- The live contact at the back of a gauge's lamp holder. The harness pushes on, and a spring inside takes the current on to the bulb.
- Datum: the outer tip, heights into the holder.
- Harness: socket for a 4 mm bullet, its detent at 2.6.
- Insulating disc: bore Ø3.97 from 8.65 to 12.0, with a flat top to bear on.
- Spring: outside Ø6, bore Ø5.0, 0.5 wire, pressing with 4.4 N. Its end coil begins at 12.6 and must stay on by itself during assembly.
- A moving contact comes down to 14.9 when a bulb is fitted.
- An earthed shell of bore 9.8 surrounds the spring end.
- Up to 25 N when the wire is pulled; about 0.1 A.
- 50,000 a year.

Plug, shoulder and spring seat lie on one axis, so a single headed pin of brass C260 covers them. Brass carries 0.1 A easily and slides well in the harness socket.

The outer end is a Ø4 bullet. Its nose is Ø3.6 with a 1.3 radius, to find the socket, and a waist of Ø3.1 lies at 2.6 for the detent. Heading cannot form a waist, so that one groove is plunged on a lathe.

The shank runs on at Ø4 to 12.0 and is knurled to grip the disc. A flange, Ø6 × 0.6, stops it there: 25 N on its 16 mm² is only 1.6 MPa on the plastic. The flange is no wider than the spring, which leaves 1.9 mm to the earthed shell.

On top, a knurled Ø5.08 peg, 1 mm high, holds the Ø5.0 end coil. It ends at 13.6, 1.3 short of the moving contact.

The model, in CadQuery:

```python
"""Lamp terminal."""

import cadquery as cq

BULLET_D, BULLET_L, TIP_D, WAIST_D, WAIST_Z, WAIST_R = 4, 12, 3.6, 3.1, 2.6, 1.5
SPRING_D = 6
SPRING_WIRE = 0.5
SEAT_T = 0.6
SPRING_Z = BULLET_L + SEAT_T
SPRING_BORE = SPRING_D - 2 * SPRING_WIRE
SPRING_PEG = (SPRING_BORE + 0.08) / 2  # radius of the knurled peg that the end coil grips

bullet = (
    cq.Workplane("XZ")
    .moveTo(0, 0)
    .lineTo(TIP_D / 2 - 1.3, 0)
    .tangentArcPoint((1.3, 1.3))
    .lineTo(TIP_D / 2, WAIST_Z)
    .lineTo(BULLET_D / 2, WAIST_Z + 0.6)
    .lineTo(BULLET_D / 2, BULLET_L)
    .lineTo(SPRING_D / 2, BULLET_L)
    .lineTo(SPRING_D / 2, SPRING_Z)
    .lineTo(SPRING_PEG, SPRING_Z)
    .lineTo(SPRING_PEG, SPRING_Z + 1 - 0.3)
    .tangentArcPoint((-0.3, 0.3))
    .lineTo(0, SPRING_Z + 1)
    .close()
    .revolve(360, (0, 0), (0, 1))
)

waist = (
    cq.Workplane("XZ")
    .moveTo(WAIST_D / 2 + WAIST_R, WAIST_Z)
    .circle(WAIST_R)
    .revolve(360, (0, 0), (0, 1))
)

result = bullet.cut(waist)
```
